A side arm of a folding warning triangle turns 60° on its base, and must stay at any angle by friction. One pin holds the joint together and keeps its springs compressed for life.

Stack, from the datum under the pin's front head:

- 0 to 8.8 mm: arm and base, both ABS, with 5.2 mm holes. The face under the head is at least 8.4 mm across, and the ABS should see no more than 10 MPa.
- 8.8 to 9.8 mm: steel washer, 5.3 mm bore.
- Then a disc spring pack, 5.2 mm bore, 2.0 mm high when free. It gives 250 N at 1.4 mm, and up to 310 N within tolerances.
- Last, a tail washer, 3.7 x 8 x 0.5 mm.

The force must not depend on how hard the pin is closed. The front head shows, and gets wet. 300,000 a year.

The springs' height decides the friction, so the pin needs a hard stop. I use a shouldered rivet. Its 5 mm shank is 8.8 + 1.0 + 1.4 = 11.2 mm long, and the tail washer sits on its end. The closing force goes into the shoulder, and the springs stay at 1.4 mm.

Beyond the shoulder the tail is 3.5 mm across with a 2.3 mm bore, so it rolls over at a low force. The curl ends up 5.4 mm across and covers the washer's 3.7 mm bore. The tail's wall has 5.5 mm² of section, so 310 N makes only 57 MPa in it.

The head is 8.5 mm across and 1.2 mm high, with a rounded edge. On a face 8.4 mm across with a 5.2 mm hole, 310 N presses with 310 / 34.2 = 9.1 MPa, inside the limit for the ABS.

C10C steel is soft enough to be cold headed and then rolled. Zinc plating protects it.

The model, in CadQuery:

```python
"""Short rivet. The underside of its head is on Z = 0, and the stack runs from there toward -Z."""

import cadquery as cq

WALL = 2
LENS_H = 4.5
RIVET_D = 5
RIVET_HEAD = 8.5
RIVET_HEAD_H = 1.2
TAIL_D, TAIL_BORE, CURL_D, CURL_H = 3.5, 2.3, 5.4, 0.6  # a rivet's hollow tail is rolled over a washer on its shoulder
WASHER, TAIL_WASHER = (5.3, 10, 1), (3.7, 8, 0.5)  # ISO 7089 M5 and M3.5: bore, outside, thickness
SPRING_SET = 0.7
STACK = WASHER[2] + 2 * SPRING_SET
HEAD_Z = LENS_H + 0.3 + WALL  # from the front of the base's floor to the rivet's head: a lens on the base, a gap of 0.3 and the arm's wall
SHORT_GRIP = HEAD_Z + WALL + STACK


def rivet(grip):
    """A shouldered semi-tubular rivet, as set."""
    r, head, tail, bore, end = RIVET_D / 2, RIVET_HEAD / 2, TAIL_D / 2, TAIL_BORE / 2, -grip - TAIL_WASHER[2]
    curl = [(bore, end - CURL_H), (CURL_D / 2, end - CURL_H), (CURL_D / 2, end), (tail, end)]
    under_head = cq.selectors.BoxSelector(
        (-r - 0.1, -r - 0.1, -0.1), (r + 0.1, r + 0.1, 0.1), boundingbox=True
    )
    return (
        cq.Workplane("XZ")
        .polyline([
            (0, RIVET_HEAD_H), (0, 0.6 - grip), (bore, 0.2 - grip), *curl,
            (tail, -grip), (r, -grip), (r, 0), (head, 0), (head, RIVET_HEAD_H),
        ])
        .close()
        .revolve(360, (0, 0, 0), (0, 1, 0))
        .faces(">Z").edges().fillet(0.7)
        .edges(under_head).fillet(0.2)
        .faces("<Z").edges().fillet(0.4)
    )


result = rivet(SHORT_GRIP)
```
